- Fixed pole of a 230 V, 50 Hz solenoid that works in oil. It also closes the inner end of the pressure tube. Distances run outward from the valve body's end face.
- Body: M24 x 1.5 thread, 12.7 mm deep, with a 25 mm O-ring seat 2.5 mm deep at its mouth; ring 21.5 x 2. Tightened with a spanner.
- Tube sleeve: non-magnetic stainless, 28.5 mm outside, 24 mm bore, starts at 18 mm; permanent, oil-tight joint.
- The armature strikes at 22 mm. A loose 4 mm hexagon pin passes through on the axis.
- Centring spring, 16 mm outside, seats at 4.5 mm. Its 19 mm washer comes out as far as −8.8 mm.
- Coil: 36 mm mouth up to 5.5 mm, then 28.7 mm bore; a 29 x 35 mm earthing washer bears at 4.5 mm.
- Copper shading ring, 17.9 x 15.2 x 1 mm, held below the striking face.
- Mineral oil at 160 bar; peak flux 0.56 mWb.
- 40,000 a year.

The pole carries alternating flux, holds 160 bar and is welded. It is therefore turned from ferritic stainless 430, magnetically annealed, whose resistivity limits eddy currents.

- **Neck:** pressure on the 25 mm seal pushes with 16 × 491 = 7.9 kN. The neck, 21.8 mm outside and 17 mm inside, has 146 mm², so it sees 54 N/mm².
- **Flange:** 35 mm across, with a milled 32 mm hexagon for the spanner. Its outer face meets the earthing washer.
- **Spring room:** 17 mm in diameter, ending at 4.5 mm. Flux from the coil therefore enters iron pierced only by the 5 mm pin bore, where oil passes the hexagon's flats.
- **Nose recess:** 20 mm across and 3 mm deep, it stays 0.3 mm clear of the spring's washer.
- **Spigot:** 23.96 mm across and 4 mm long, it centres the sleeve for its butt weld.
- **Ring groove:** 1.8 mm deep, so the copper lies 0.8 mm below the face. Four staked lugs hold it. About 350 mm² of iron remains: 0.56 mWb gives 1.6 T.

The part in FreeCAD (millimetres):

```python
"""Pole. Each stake sinks a dent in the face and drives a lug over the shading ring."""

import math

import FreeCAD as App
import Part
from FreeCAD import Vector

LEAD_IN = 1
BODY_L = 92
END = BODY_L / 2
SEAT_X = 31
WASHER_T = 1.5
SPRING_L = 18
THREAD = 24
RELIEF_D = 21.8
RELIEF_W = 2.5
TUBE_D, TUBE_BORE, SLIP = 28.5, 24, 0.04
NOSE, FLANGE_D, FLANGE_AF, FLANGE_L, POLE_FACE = -11.5, 35, 32, 4.5, 22
WASHER_ROOM_D = 20
WASHER_ROOM_L = 3
SPRING_ROOM_D = 17
PIN_BORE = 5
SPRING_SEAT = SEAT_X + WASHER_T + SPRING_L - END
SHADE_D, SHADE_BORE, SHADE_T, SHADE_DEPTH = 18, 15, 1, 1.8  # groove of the shading ring
STAKES, STAKE_ARC, STAKE_REACH, DENT_W, DENT_DEPTH = 4, 20, 0.6, 1.1, 0.3
SLEEVE_FROM = 18

UP = Vector(0, 0, 1)


def stepped(start, *steps):
    """A round piece: from start, each (diameter, up to)."""
    cylinders = []
    for d, to in steps:
        cylinders.append(Part.makeCylinder(d / 2, to - start, Vector(0, 0, start)))
        start = to
    return cylinders[0].multiFuse(cylinders[1:]).removeSplitter()


def ring(d, bore, length, z, arc=360):
    """A ring standing on z, or the arc of it that starts at +x."""
    base = Vector(0, 0, z)
    tube = Part.makeCylinder(d / 2, length, base, UP, arc)
    return tube.cut(Part.makeCylinder(bore / 2, length, base))


def pole_blank():
    pole = stepped(NOSE, (THREAD, -RELIEF_W), (RELIEF_D, 0), (FLANGE_D, FLANGE_L), (TUBE_D, SLEEVE_FROM), (TUBE_BORE - SLIP, POLE_FACE))
    pole = pole.makeChamfer(LEAD_IN, [e for e in pole.Edges if abs(e.CenterOfMass.z - NOSE) < 1e-3])
    pole = pole.cut(stepped(NOSE, (WASHER_ROOM_D, NOSE + WASHER_ROOM_L), (SPRING_ROOM_D, SPRING_SEAT), (PIN_BORE, POLE_FACE)))
    pole = pole.cut(ring(SHADE_D, SHADE_BORE, SHADE_DEPTH, POLE_FACE - SHADE_DEPTH))

    # spanner hexagon
    corner = FLANGE_AF / 2 / math.cos(math.radians(30))
    points = [Vector(corner * math.cos(math.radians(60 * i)), corner * math.sin(math.radians(60 * i)), -2 * POLE_FACE) for i in range(6)]
    hexagon = Part.Face(Part.makePolygon(points + points[:1]))
    return pole.common(hexagon.extrude(Vector(0, 0, 4 * POLE_FACE)))


root = POLE_FACE - DENT_DEPTH
lug_h = SHADE_DEPTH - SHADE_T - DENT_DEPTH
dent = ring(SHADE_BORE, SHADE_BORE - 2 * DENT_W, DENT_DEPTH, root, STAKE_ARC)
lug = ring(SHADE_BORE + 2 * STAKE_REACH, SHADE_BORE, lug_h, root - lug_h, STAKE_ARC)

pole = pole_blank()
for k in range(STAKES):
    angle = 360 * k / STAKES
    pole = pole.cut(dent.rotated(Vector(0, 0, 0), UP, angle))
    pole = pole.fuse(lug.rotated(Vector(0, 0, 0), UP, angle))

result = pole.removeSplitter()
Part.show(result)
```
